Each of a delivery robot's two compartments needs an open-fronted box for 10 kg of food or linen, so 6,000 a year. Set z = 0 at the cabin floor and y = 0 over the drive axle, y forward. The deck lies at z = -14 and carries six props 11 mm high. Two rear posts have their front faces at x = ±125, y = -155, and take M5 screws at z = 50 and 235. Front posts leave 388 mm between them at y = 48 to 68. Door arms sweep below z = -6 and above z = 306, and their folded ends reach back to y = 244 near the floor and y = 208 near the ceiling. Side shells are tied on at z = 235, y = 125 and -90, by 3.5 mm screws that go from inside, through 12 mm washers, into 7 mm bosses on the shells. A removable 3 mm divider stands in the middle, and a lamp's lead enters at the back at z = 256. Inside, leave at least 350 mm of width, 330 of depth and 270 of height. Spills must not leak through the floor, and a separate sill 10 mm high, cemented across it at the mouth, keeps them from running out.

A one-piece box has no floor joints to leak, and 6,000 a year pay for its mould, so it is ABS, moulded with 3 mm walls. The core leaves through the mouth. The sides have 1 degree of draft, and the floor stays level for trays, so the ceiling takes 2 degrees. That leaves 385 mm of width at the mouth and 371 at the back. The floor rests on the six props, and two runners at x = ±32 carry its front part on the deck, inboard of the arms. The mouth leans back from y = 238 at the floor to about 198 at the ceiling, because the upper arm's end comes closer there. Three pairs of fins on the back wall form a funnel 20 mm wide that leads the divider into a 3.6 mm groove. The side holes are 6.5 mm, so the shells can shrink or grow. But a bare 7 mm boss would have a ring only 0.25 mm wide to bear on, or 5.3 mm²: a screw that clamps with 300 N would put 57 MPa on it, and ABS yields at about 45. So the side shells' designer is asked to make these bosses 1.1 mm shorter, and to have a 12 x 1 mm washer with a 4.3 mm hole glued to the end of each, over its hole, so that it stays there while the shell slides on. The odd 0.1 mm is for the side's slope under the washer. Each boss then presses on its washer over 24 mm², with 13 MPa, and the washer on the liner over 80 mm², with 4. The shells' model still lacks both the shorter bosses and these glued washers.

CAD program (CadQuery, mm):

```python
"""Cabin liner. z = 0 is the cabin's floor."""

import math
import cadquery as cq

WALL = 3
SHEET = 3
FLOORS = (243, 577)
DECK_TOPS = (229, 563, 894)
REAR_POST = (125, -165)
CABIN_W, CABIN_D, CABIN_H, CABIN_FRONT, CABIN_R = 385, 390, 300, 238, 20
LINER_DRAFT = 1
LINER_TIES = [(125, 235), (-90, 235)]  # y and height over the floor of the screws into the side shells
LINER_TIE_HOLE = 6.5  # lets a shell shrink or grow by 1.5; a 12 x 1 washer, still to be added on the end of the shell's boss, must bridge it


def tan(degrees):
    return math.tan(math.radians(degrees))


def symmetric(half):
    """A closed outline from its right half."""
    return [*half, *[(-x, *rest) for x, *rest in half[::-1] if x]]


def tapered(first, last):
    """The ruled solid between two wires."""
    return cq.Workplane(obj=cq.Solid.makeLoft([first, last], True))


def rounded(width, height, radius, x, y, z):
    """An upright rectangle across the y axis, centred on a point."""
    wire = cq.Workplane("XZ", origin=(x, y, z)).rect(width, height).val()
    return wire.fillet2D(radius, wire.Vertices()) if radius else wire


def liner_half_width(y):
    return CABIN_W / 2 + WALL - (CABIN_FRONT - y) * tan(LINER_DRAFT)


LINER_BACK, LINER_SCREWS_Z, LINER_RIB_X, LAMP_Z = CABIN_FRONT - CABIN_D, (50, 235), 32, 256
CEILING_FRONT, GUIDES_Z = 198, (40, 120, 200)


def ceiling(y):
    return CABIN_H - (CEILING_FRONT - y) * tan(2 * LINER_DRAFT)


def liner_form(inset=0):
    """The liner's box, run on past its mouth. The floor is level, so the ceiling has the draft of both."""
    def section(y):
        return rounded(2 * (liner_half_width(y) - inset), ceiling(y) + 2 * (WALL - inset), CABIN_R + WALL - inset, 0, y, ceiling(y) / 2)
    box = tapered(section(LINER_BACK - WALL + inset), section(CABIN_FRONT + 10 + inset))
    return box.faces("<Y").edges().fillet(9 - inset)


def liner_mouth(z, front, side):
    points = symmetric([(140, front, z), (200, side, z), (200, -200, z)])
    wire = cq.Wire.makePolygon([cq.Vector(*p) for p in points], close=True)
    return wire.fillet2D(40, [v for v in wire.Vertices() if abs(v.X) < 150])


def divider_guides():
    """Pairs of fins on the back wall: a funnel 20 wide that ends in the divider's groove."""
    fin = [(1.8, -1), (1.9, 6), (10, 17), (11.5, 17), (12, -1)]
    fins = (
        cq.Workplane("XY", origin=(0, LINER_BACK, 0))
        .polyline(fin).close()
        .extrude(CABIN_H)
        .mirror("YZ", union=True)
    )
    blades = [tapered(*[rounded(30, t, 0, 0, LINER_BACK + y, z) for y, t in ((-1, 2.2), (17, 1.2))]) for z in GUIDES_Z]
    return [fins.intersect(blade) for blade in blades]


drop = FLOORS[0] - DECK_TOPS[0]
liner = liner_form()
for x in (-LINER_RIB_X, LINER_RIB_X):  # runners that carry the floor on the deck
    liner = liner.union(tapered(
        rounded(1.2, drop - 1, 0, x, 50, -(drop + 1) / 2),
        rounded(4.5, drop - 1, 0, x, CABIN_FRONT, -(drop + 1) / 2),
    ))
liner = liner.cut(liner_form(WALL))
liner = liner.cut(cq.Workplane("YZ").pushPoints(LINER_TIES).circle(LINER_TIE_HOLE / 2).extrude(200, both=True))
liner = liner.intersect(tapered(
    liner_mouth(-drop - 1, CABIN_FRONT + 2, 184),
    liner_mouth(CABIN_H + 8, CEILING_FRONT - 1, 140),
))
for guides in divider_guides():
    liner = liner.union(guides)

notch = (
    cq.Workplane("XY", origin=(0, 0, CABIN_H - 5))
    .polyline(symmetric([(1.8, CEILING_FRONT - 20), (2, CEILING_FRONT - 10), (11, CEILING_FRONT + 2)])).close()
    .extrude(10)
)
liner = liner.cut(notch)  # flared notch for the divider's tab

sprue = cq.Solid.makeCone(3, 3 - 2.4 * tan(1), 2.4, cq.Vector(0, LINER_BACK - WALL, CABIN_H / 2), cq.Vector(0, -1, 0))
liner = liner.union(cq.Workplane(obj=sprue))  # stub of the sprue

back = cq.Plane.named("XZ", origin=(0, LINER_BACK, 0))
screws = [(side * REAR_POST[0], z) for z in LINER_SCREWS_Z for side in (-1, 1)]
liner = liner.cut(cq.Workplane(back).pushPoints(screws).circle(5.6 / 2).extrude(SHEET))
liner = liner.cut(cq.Workplane(back).center(0, LAMP_Z).circle(10.5 / 2).extrude(SHEET))

result = liner
```
